- Presses all 208 feet of a flat chip onto their contacts, evenly, under a hinged lid. Total load 129 N at up to 170 °C.
- Datum: board z = 0, chip centre on z, lid shut; mm.
- Chip: four rows of feet, each 25.7 long, from 14.7 to 15.3 off centre, tops at z 7.55. The body is 28 square and rises at most 4 above the feet.
- Lid: 3 mm shaft along y at x 0, z 14. Well ±19 wide, its ceiling at z 15.1 out to x ±11.7, then sloping down to z 12.6 at x ±19; openings above it at x ±10.3, y ±4 to ±15.3.
- The pad must level itself by 3° either way.
- Seat under the chip: corner posts with faces at ±12.95 centre the pad. Two bridges, x ±4.1, y ±15.95 to ±18.6, must be pushed down as far as the feet; their tops lie 1.1 above the feet's.
- Oven air must reach the chip's top.
- 10,000 a year.

Even pressure on four rows comes first, so the pad pivots on the shaft and finds its own level. The shaft's hole is oblong, 4 x 3.2 mm, which lets the pad shift 0.5 mm each way across the shaft. The seat's posts then centre it, with 0.05 mm beside the ends of its lips.

Four lips, 0.8 mm wide at the bottom and starting 15 mm from the centre, bear on the outer 0.3 mm of each foot. Inside them, a hollow 4.1 mm deep clears the body. Two pushers end 1.1 mm above the lips, so seat and feet go down together.

The plate bears on the shaft from below. Two lugs close over the shaft, so that the pad hangs on it when the lid opens, and rise into the lid's openings. Their roof slopes 19° to leave room for rocking, but not enough for the 3° asked. At the openings' edges, x ±10.3, it lies 0.55 mm below the lid's ceiling. Under load the pad rises by the 0.1 mm of play below the shaft, and the 0.45 mm left allows only 2.5°; 3° takes 0.54 mm. The roof must come down by 0.2 mm, with LUG_TOP at 17.9, which gives 3° with 0.1 mm to spare. A slot of 19.4 x 4.2 mm through each lug brings air to the chip.

The pad is moulded in PPS-GF40. One mould half forms all four lips, which keeps them level with each other.

CAD program (CadQuery, mm):

```python
"""Pad."""

from math import radians, tan
import cadquery as cq

DRAFT = 0.6
HALF = 26
LEAD_T = 0.15
TIP_Z = 8.3
SQUEEZE = 0.9  # with a chip: the pivots' play takes 0.25, the mouldings flex 0.16, a contact bends 0.49 at 0.6 N
PAD_AXIS = (0, 14)
PAD_SHAFT_D = 3
RUN = 0.2
SEAT_PLAY = 0.05
RAIL_X = (14, 14.35)
POST_X = (12.95, 17)
BRIDGE_Y, BRIDGE_W, BRIDGE_Z = (15.95, 18.6), 8, (8.2, 9.55)
GATE_D = 2.4
GATE_DEPTH = 0.6
PIP_D, PIP_H = 1.4, 0.55  # the pad is fed at two ends
PAD_END, PAD_HALF, PAD_Z, PAD_ROOM_Z = 18.5, POST_X[0] - SEAT_PLAY, 8.75, 11.65
LIP_X, LIP_Z = (15, 15.8, 15.9), TIP_Z - SQUEEZE + LEAD_T
LUG_Y, LUG_TOP, LUG_SLOPE, LUG_R = (4.3, 15), 18.1, 19, 5
VENT_Y, VENT_L, VENT_W, PAD_GATES, PUSHER_Z = 7.9, 19.4, 4.2, [(-10, 0), (10, 0)], BRIDGE_Z[1] - SQUEEZE
PAD_SLOT = (4, PAD_SHAFT_D + RUN)  # the pad floats across its shaft, and the seat centres it


def level(z):
    return cq.Workplane("XY", origin=(0, 0, z))


def patches(z0, z1, width, y0, y1, taper=0):
    """Two blocks, one on each side of the XZ plane."""
    y = (y0 + y1) / 2
    return level(z0).pushPoints([(0, -y), (0, y)]).rect(width, y1 - y0).extrude(z1 - z0, taper=taper)


eaves = LUG_TOP - PAD_END * tan(radians(LUG_SLOPE))

# cross-shaped plate and two lugs under one roof
plate_h = PAD_AXIS[1] - PAD_Z
pad = (
    level(PAD_Z)
    .rect(2 * PAD_END, 2 * PAD_HALF)
    .extrude(plate_h, taper=DRAFT)
    .union(level(PAD_Z).rect(2 * PAD_HALF, 2 * PAD_END).extrude(plate_h, taper=DRAFT))
    .union(patches(PAD_AXIS[1], LUG_TOP, 2 * PAD_HALF, *LUG_Y, taper=DRAFT))
)
roof = (
    cq.Workplane("XZ")
    .polyline([(-PAD_END, 0), (PAD_END, 0), (PAD_END, eaves), (0, LUG_TOP), (-PAD_END, eaves)])
    .close()
    .extrude(HALF, both=True)
    .edges(">Z")
    .fillet(LUG_R)
)
pad = pad.intersect(roof)

# four lips bear on the chip's feet, two pushers on the seat's bridges
lip = (
    cq.Workplane("XZ")
    .polyline([(RAIL_X[1], LIP_Z), (LIP_X[1], LIP_Z), (LIP_X[2], PAD_Z), (RAIL_X[1], PAD_Z)])
    .close()
    .extrude(PAD_HALF, both=True)
)
for i in range(4):
    pad = pad.union(lip.rotate((0, 0, 0), (0, 0, 1), 90 * i))
pad = pad.union(patches(PAD_Z, PUSHER_Z, BRIDGE_W, BRIDGE_Y[0], PAD_END))

room = level(LIP_Z).rect(2 * LIP_X[0], 2 * LIP_X[0]).extrude(PAD_ROOM_Z - LIP_Z, taper=DRAFT)
vents = (
    level(LUG_TOP)
    .pushPoints([(0, -VENT_Y), (0, VENT_Y)])
    .slot2D(VENT_L, VENT_W)
    .extrude(PAD_Z - LUG_TOP, taper=DRAFT)
)
dimples = level(PAD_ROOM_Z).pushPoints(PAD_GATES).circle(GATE_D / 2).extrude(GATE_DEPTH)
pips = level(PAD_ROOM_Z + GATE_DEPTH).pushPoints(PAD_GATES).circle(PIP_D / 2).extrude(-PIP_H)
shaft_slot = cq.Workplane("XZ").center(*PAD_AXIS).slot2D(*PAD_SLOT).extrude(HALF, both=True)

result = pad.cut(room).cut(vents).cut(dimples).union(pips).cut(shaft_slot)
```
